- The flap on an unmanned aircraft's right wing; it swings from 0 to 30° down for slow flight.
- Datum: the horn's place on the hinge line, which runs 2.7° forward toward the wing's tip; the bay's ends lie straight fore and aft. The bay runs from 259 mm inboard to 81.5 outboard.
- Three hinges lie 229 and 89 mm inboard and 51 outboard. Each moving leaf is 11 mm wide and 0.9 thick, and reaches 12.5 behind the pin. The wing's lugs there are 11 mm wide and end 1.6 ahead of the pin.
- The wing's cove has a radius of 7.6 mm at the inboard end and 6.3 at the outboard end.
- The wing's trailing edge lies 46.5 mm behind the hinge and 7.8 below it inboard, and 37.4 behind and 6.3 below outboard.
- A horn 2 mm thick enters from above, leaning 10° aft. Measured square to and along that lean, its foot lies 6 to 20 mm behind the hinge and reaches down to 0.5 below it.
- Loads: 4.3 N of air pressure; 34 N on the horn, 16 mm above the hinge, if the servo stalls.
- 50 a year, 0 to 35 °C.

A long, light surface has to take concentrated loads at three hinges and one horn. I print it in PA12 powder, which allows a hollow body with solid places inside and needs no mould.

The nose is round about the hinge line, with a radius of 6.9 mm inboard and 5.6 outboard. It therefore keeps 0.7 mm from the cove at every angle. Flat sides run back to a 0.9 mm trailing edge.

The walls are 0.8 mm thick. The body is solid for 16 mm at each hinge and for 7 mm at the horn, where thin skin would give the glue too little depth. Seven 4.2 mm holes in the nose let the powder out, at least one for each room.

The hinge slots are 12.5 mm wide for leaves of 11, so each leaf can find its place along the span before the glue sets. They are also 0.3 mm higher and 0.5 deeper than the leaves, which lets the pins settle on one common line. The nose is cut away for 13 mm at each hinge, which leaves 1 mm beside the wing's lugs.

The part in build123d (millimetres):

```python
"""Right flap, built as the left one and mirrored.

It stands in the aircraft's frame: x toward the left wing, y aft, z up.
The datum, the horn's place on the hinge line, lies at (-474, 520.7, 281.3).
"""

import functools
import math
from typing import NamedTuple
from build123d import *

ADD, CUT = Mode.ADD, Mode.SUBTRACT
ALONG_X, ALONG_Y, ALONG_Z = Vector(1, 0, 0), Vector(0, 1, 0), Vector(0, 0, 1)


def axes(at, z, x=None):
    """A place whose Z points along z."""
    return Location(Plane(at, x_dir=x, z_dir=z))


GLUE = 0.15
SADDLE_HALF = 50


class Section(NamedTuple):
    """A NACA four-digit aerofoil: y of its leading edge, hinge and trailing edge, and the height of its nose."""

    lead: float
    hinge: float
    trail: float
    thickness: float
    camber: float = 0
    incidence: float = 0
    height: float = 0

    def mean(self, y):
        chord, run = self.trail - self.lead, y - self.lead
        arch = 1 - ((run / chord - 0.4) / (0.4 if run < 0.4 * chord else 0.6)) ** 2
        return self.height + self.camber * chord * arch - run * math.tan(math.radians(self.incidence))

    def half(self, y):
        chord = self.trail - self.lead
        u = max(y - self.lead, 0) / chord
        return 5 * self.thickness * chord * (0.2969 * u**0.5 - 0.126 * u - 0.3516 * u**2 + 0.2843 * u**3 - 0.1036 * u**4) + u * TRAILING_EDGE / 2

    def blend(self, other, share):
        return Section(*(a + (b - a) * share for a, b in zip(self, other)))


class Foil(NamedTuple):
    """A straight-tapered surface: X along its span, Y aft, Z toward its horns."""

    place: Location
    span: tuple
    root: Section
    tip: Section

    def at(self, x):
        return self.root.blend(self.tip, (x - self.span[0]) / (self.span[1] - self.span[0]))

    def point(self, x, y):
        return self.place * axes((x, y, self.at(x).mean(y)), ALONG_X, ALONG_Y)

    def bend(self, radius, angle):
        """The place of a section beyond the tip, swung about a centre that lies radius below it."""
        return self.place * Pos(self.span[1], 0, -radius) * Rot(0, angle, 0) * Pos(0, 0, radius)


class Control(NamedTuple):
    """A hinged surface: its foil, its ends, its hinge lugs, where its horn stands."""

    foil: Foil
    span: tuple
    lugs: tuple
    horn: float
    arm: float


SKIN = 0.8
TRAILING_EDGE = 0.9
END_GAP = 1
ROOT_X = SADDLE_HALF + 0.5
FLAP_X = 215
AILERON_X = 555
WING = Foil(Pos(0, 0, 281.5), (ROOT_X, 958), Section(380, 541, 592, 0.135, 0.05, 2, -1), Section(414, 497.5, 524, 0.135, 0.05, 2, -1.2))
TAIL_HALF, TAIL_Z, CORNER_R, FIN_CANT, FIN_ROOT = 176, 261, 30, 30, 24
TAIL_SECTION = Section(1180, 1333, 1390, 0.09, -0.02, 1.5)
TAIL = Foil(axes((0, 0, TAIL_Z), -ALONG_Z, -ALONG_X), (-TAIL_HALF, TAIL_HALF), TAIL_SECTION, TAIL_SECTION)
FIN = Foil(TAIL.bend(CORNER_R, 90 - FIN_CANT) * Pos(-FIN_ROOT, 0, 0), (FIN_ROOT, 192), Section(1179, 1334, 1389, 0.092), Section(1240, 1325, 1358, 0.092))
RUDDER_TIP = 198  # span at its trailing edge
WING_ARM, TAIL_ARM = 16, 32
FLAP = Control(WING, (FLAP_X + END_GAP, AILERON_X - END_GAP / 2), (245, 385, 525), 474, WING_ARM)
RUDDER = Control(FIN, (FIN_ROOT + 2.5, 207), (42, 170), 67, TAIL_ARM)
HINGE_LEAF = (11, 12.5, 0.9)
HINGE_FLOAT = 0.75
HINGE_CLEAR = 1.6
LUG_PLAY = 1
HORN_PAD = (9, 14, 1.5)  # behind the horns of elevator and rudders
LINK = 48
HORN_T = 2
HORN_FOOT = (6, 20, -0.5)
SERVO = (30, 30, 10)
SERVO_TOP = -4
SERVO_SHAFT = 8
SERVO_X = SERVO_TOP - SERVO[0] / 2
HATCH_CROWN = 6.7


def block(x0, x1, y0, y1, z0, z1, mode=ADD, on=Location()):
    with Locations(on * Pos((x0 + x1) / 2, (y0 + y1) / 2, (z0 + z1) / 2)):
        Box(abs(x1 - x0), abs(y1 - y0), abs(z1 - z0), mode=mode)


def rounds(places, d, z0, z1, mode=ADD):
    """A boss or a hole along the Z of each place."""
    with Locations(*[place * Pos(0, 0, (z0 + z1) / 2) for place in places]):
        Cylinder(d / 2, abs(z1 - z0), mode=mode)


def plate(width, length, radius, on=Location()):
    with BuildSketch(Plane(on)) as sketch:
        RectangleRounded(width, length, radius)
    return sketch.sketch


def outline(plane, points):
    with BuildSketch(plane) as sketch:
        with BuildLine():
            Polyline(*points, close=True)
        make_face()
    return sketch.sketch


def closed(*edges):
    """The face inside these edges, with straight lines across the gaps between them."""
    gaps = [(a @ 1, b @ 0) for a, b in zip(edges, edges[1:] + edges[:1])]
    return Face(Wire([*edges, *(Edge.make_line(a, b) for a, b in gaps if (a - b).length > 1e-6)]))


def wedge(s, wall=0):
    """A control surface: a round nose about the hinge, and flat sides to the trailing edge."""
    r, drop = s.half(s.hinge), s.mean(s.trail) - s.mean(s.hinge)
    chord = math.hypot(s.trail - s.hinge, drop)
    taper, r = math.asin((r - TRAILING_EDGE / 2) / chord), r - wall
    end = (r - TRAILING_EDGE / 2) / math.sin(taper)
    nose = Edge.make_three_point_arc((0, r * math.sin(taper), -r * math.cos(taper)), (0, -r, 0), (0, r * math.sin(taper), r * math.cos(taper)))
    face = closed(nose, Edge.make_line((0, end, TRAILING_EDGE / 2), (0, end, -TRAILING_EDGE / 2)))
    return Pos(0, s.hinge, s.mean(s.hinge)) * Rot(droop(s), 0, 0) * face


def wedge_room(s):
    return wedge(s, SKIN)


def panel(foil, profile, x0, x1, mode=ADD):
    loft([foil.place * Pos(x, 0, 0) * profile(foil.at(x)) for x in (x0, x1)], ruled=True, mode=mode)


def hinge_place(foil, x):
    """On the hinge line: X along it, Y aft."""
    a, b = (Vector(v, (s := foil.at(v)).hinge, s.mean(s.hinge)) for v in (x, x + 10))
    return foil.place * axes(a, (b - a).cross(ALONG_Y), b - a)


def droop(s):
    """The angle of a control surface's middle line."""
    return math.degrees(math.atan2(s.mean(s.trail) - s.mean(s.hinge), s.trail - s.hinge))


def fixed_leaves(control):
    """The places of its hinges, all on one line."""
    return [hinge_place(control.foil, control.horn) * Pos(x - control.horn, 0, 0) for x in control.lugs]


def moving_leaves(control):
    return [at * Rot(droop(control.foil.at(x)), 0, 0) for x, at in zip(control.lugs, fixed_leaves(control))]


def leaf_slot(at, way):
    width, reach, thick = HINGE_LEAF
    block(-width / 2 - HINGE_FLOAT, width / 2 + HINGE_FLOAT, 0, way * (reach + 0.5), -thick / 2 - GLUE, thick / 2 + GLUE, CUT, at)


def linkage(control):
    """The places of the horn and of the servo's middle; the servo lies under its hatch, level with the skin."""
    foil, hinge = control.foil, hinge_place(control.foil, control.horn)
    p = (foil.place.inverse() * hinge * Pos(SERVO_X, SERVO_SHAFT - LINK, 0)).position
    skin = lambda y: foil.at(p.X).mean(y) + foil.at(p.X).half(y)
    slope = (skin(p.Y + 15) - skin(p.Y - 15)) / 30
    tilt = -math.degrees(math.asin((skin(p.Y) - p.Z - HATCH_CROWN - SERVO_SHAFT * slope) / LINK))
    horn = hinge * Rot(tilt, 0, 0)
    return horn, horn * Pos(0, -LINK, 0) * Rot(math.degrees(math.atan(slope)) - tilt, 0, 0) * Pos(SERVO_X, SERVO_SHAFT, 0)


def control_surface(control):
    """Hollow, with a solid knuckle round each hinge and under the horn; powder leaves through its nose."""
    foil, (x0, x1), horn = control.foil, control.span, linkage(control)[0]
    solid = sorted([*((x - 8, x + 8) for x in control.lugs), (control.horn - 3.5, control.horn + 3.5)])
    edges = [x0 + 2, *(x for pair in solid for x in pair), x1 - (12 if control is RUDDER else 2)]
    rooms = [(a, b) for a, b in zip(edges[::2], edges[1::2]) if b - a > 9]
    with BuildPart() as surface:
        panel(foil, wedge, x0, x1)
        for a, b in rooms:
            panel(foil, wedge_room, a, b, CUT)
        rounds([hinge_place(foil, x) * Rot(90, 0, 0) for a, b in rooms for x in ((a + 8, b - 8) if b - a > 40 else [(a + b) / 2])], 4.2, 1.5, 10, CUT)
        for at in moving_leaves(control):
            block(-HINGE_LEAF[0] / 2 - LUG_PLAY, HINGE_LEAF[0] / 2 + LUG_PLAY, -12, HINGE_CLEAR, -12, 12, CUT, at)
            leaf_slot(at, 1)
        if foil is not WING:
            s = foil.at(control.horn)
            pad = hinge_place(foil, control.horn) * Rot(droop(s), 0, 0) * Pos(0, (HORN_FOOT[0] + HORN_FOOT[1]) / 2, -1)
            extrude(plate(*HORN_PAD[:2], 2, pad), 1 - s.half(s.hinge) - HORN_PAD[2])
        block(-HORN_T / 2 - GLUE, HORN_T / 2 + GLUE, HORN_FOOT[0] - GLUE, HORN_FOOT[1] + GLUE, HORN_FOOT[2], 12, CUT, horn)
        if control is RUDDER:
            tip = foil.at(x1)
            extrude(outline(Plane(foil.place), [(x1, tip.hinge), (RUDDER_TIP, tip.trail + 3), (x1 + 5, tip.trail + 3), (x1 + 5, tip.hinge)]), 10, both=True, mode=CUT)
    return surface.part


@functools.cache
def make_left_flap():
    return control_surface(FLAP)


piece = make_left_flap()

with BuildPart() as twin:
    add(piece)
    mirror(about=Plane.YZ, mode=Mode.REPLACE)

result = twin.part
```
